The camera of a small quadcopter looks out through a panel in the nose, which the user tilts with a fingernail. It must hold any angle from level to 30° down. Datum in mm: x from the centreline, y from mid-length (nose at −65), z from the ground.
- Opening: 28.8 wide, sill at z 5.8, roof line at z 20.8, with a nail scoop in the roof behind it.
- Pivot axis along x at y −61.8, z 14.3, in the seam between two shells. On each side there is a seat 3.6 diameter and 1.2 deep from x 14.4, then a 2.2 journal that runs through to x 16.7 and is open behind. One O-ring 2 x 1 goes in each seat for friction, about 3 mN·m in all.
- Camera: 8 x 8 x 4.5 block, lens barrel 7 diameter and 3.2 long, axis at z 11.5, glued in from behind, with a ribbon at its back.
- Indoor and dry outdoor use; 60,000 yearly.

Since the pivot lies in a seam, the pins can be moulded on and simply laid in before the upper shell closes. That makes the panel one ABS part with no axle.

The face is 28.4 mm wide and 1.3 mm thick, which leaves 0.2 mm a side. Two cheeks behind it carry 2 mm pins. Each O-ring has (3.6 − 2)/2 = 0.8 mm of room for its 1 mm cord, so it is squeezed by a fifth, and that holds the angle.

The camera drops into a square pocket, 8.1 mm inside, whose walls locate it while the glue sets. The barrel passes a 7.3 mm hole and stands 1.4 mm out of the face. A shallow recess round it, 0.7 mm deep, runs out upward. A tab 8 mm wide rises 0.8 mm above the top edge for the fingernail.

The model, in FreeCAD:

```python
"""Nose panel."""

import FreeCAD as App
import Part
from FreeCAD import Vector

SIDES = (1, -1)
HALF_L = 65
SEAM_Z = 14.3
NOSE_Z = 20.8
PANEL_X = 14.2
PANEL_Z = 6.2
PANEL_T = 1.3
PANEL_BACK = PANEL_T - HALF_L
TAB_W, TAB_H = 8, 0.8
LENS_Z = 11.5
LENS_D = 7
LENS_OUT = 1.4
HOOD_W, HOOD_RISE, HOOD_DEPTH = 8.4, 5, 0.7
CAMERA_W, CAMERA_T, CAMERA_Y = 8, 4.5, PANEL_BACK + 0.5
LENS_L = CAMERA_Y + HALF_L + LENS_OUT
TILT_Y = -61.8
TILT_PIN_D = 2
TILT_PIN_X = 17


def rod(d, start, end):
    run = Vector(*end) - Vector(*start)
    return Part.makeCylinder(d / 2, run.Length, Vector(*start), run)


def outline(points, arc=None):
    """A face through the points, closed by a line or by an arc through one more point."""
    edges = [Part.makeLine(a, b) for a, b in zip(points, points[1:])]
    if arc:
        edges.append(Part.Arc(points[-1], arc, points[0]).toShape())
    else:
        edges.append(Part.makeLine(points[-1], points[0]))
    return Part.Face(Part.Wire(edges))


def along_y(section, y0, y1):
    """A section in x and z, drawn out from y0 to y1."""
    return section.translated(Vector(0, y0, 0)).extrude(Vector(0, y1 - y0, 0))


def along_x(section, x0, x1):
    """A section in y and z, drawn out from x0 to x1."""
    return section.translated(Vector(x0, 0, 0)).extrude(Vector(x1 - x0, 0, 0))


def rounded_plate(width, height, z, radius):
    """A plate of the panel's thickness, centred on z, with round corners."""
    plate = Part.makeBox(width, PANEL_T, height, Vector(-width / 2, -HALF_L, z - height / 2))
    corners = [e for e in plate.Edges if e.BoundBox.XLength < 0.01 and e.BoundBox.ZLength < 0.01]
    return plate.makeFillet(radius, corners)


def make_nose_panel():
    panel = rounded_plate(2 * PANEL_X, NOSE_Z - PANEL_Z, (PANEL_Z + NOSE_Z) / 2, 0.6)
    panel = panel.fuse(rounded_plate(TAB_W, 2 * TAB_H, NOSE_Z, 0.5)).removeSplitter()
    panel = panel.makeChamfer(0.25, [e for e in panel.Edges if e.CenterOfMass.y < -HALF_L + 0.01])

    # the camera's pocket
    w = CAMERA_W + 2.4
    panel = panel.fuse(Part.makeBox(w, 1.8, w, Vector(-w / 2, PANEL_BACK, LENS_Z - w / 2)))
    w = CAMERA_W + 0.1
    panel = panel.cut(Part.makeBox(w, CAMERA_T, w, Vector(-w / 2, CAMERA_Y, LENS_Z - w / 2)))

    cheek = outline(
        [
            Vector(0, TILT_Y, SEAM_Z + 1.7),
            Vector(0, PANEL_BACK, SEAM_Z + 1.7),
            Vector(0, PANEL_BACK, SEAM_Z - 1.7),
            Vector(0, TILT_Y, SEAM_Z - 1.7),
        ],
        arc=Vector(0, TILT_Y + 1.7, SEAM_Z),
    )
    for s in SIDES:
        panel = panel.fuse(along_x(cheek, s * (PANEL_X - 1.2), s * PANEL_X))
        panel = panel.fuse(rod(TILT_PIN_D, (s * (PANEL_X - 0.5), TILT_Y, SEAM_Z), (s * TILT_PIN_X, TILT_Y, SEAM_Z)))
    panel = panel.removeSplitter()
    panel = panel.makeChamfer(0.3, [e for e in panel.Edges if abs(e.CenterOfMass.x) > TILT_PIN_X - 0.01])

    panel = panel.cut(Part.makeCylinder(LENS_D / 2 + 0.15, LENS_L, Vector(0, -HALF_L, LENS_Z), Vector(0, 1, 0)))

    # a shallow U round the lens that runs out upward
    hood = outline(
        [
            Vector(HOOD_W / 2, 0, LENS_Z),
            Vector(HOOD_W / 2, 0, LENS_Z + HOOD_RISE),
            Vector(-HOOD_W / 2, 0, LENS_Z + HOOD_RISE),
            Vector(-HOOD_W / 2, 0, LENS_Z),
        ],
        arc=Vector(0, 0, LENS_Z - HOOD_W / 2),
    )
    ramp = outline([Vector(0, y - HALF_L, z) for y, z in ((-0.1, LENS_Z + HOOD_RISE), (0, LENS_Z + HOOD_RISE), (HOOD_DEPTH, LENS_Z), (HOOD_DEPTH, PANEL_Z), (-0.1, PANEL_Z))])
    panel = panel.cut(along_y(hood, -HALF_L - 1, PANEL_BACK).common(along_x(ramp, -LENS_D, LENS_D)))
    return panel.removeSplitter()


result = make_nose_panel()
Part.show(result)
```
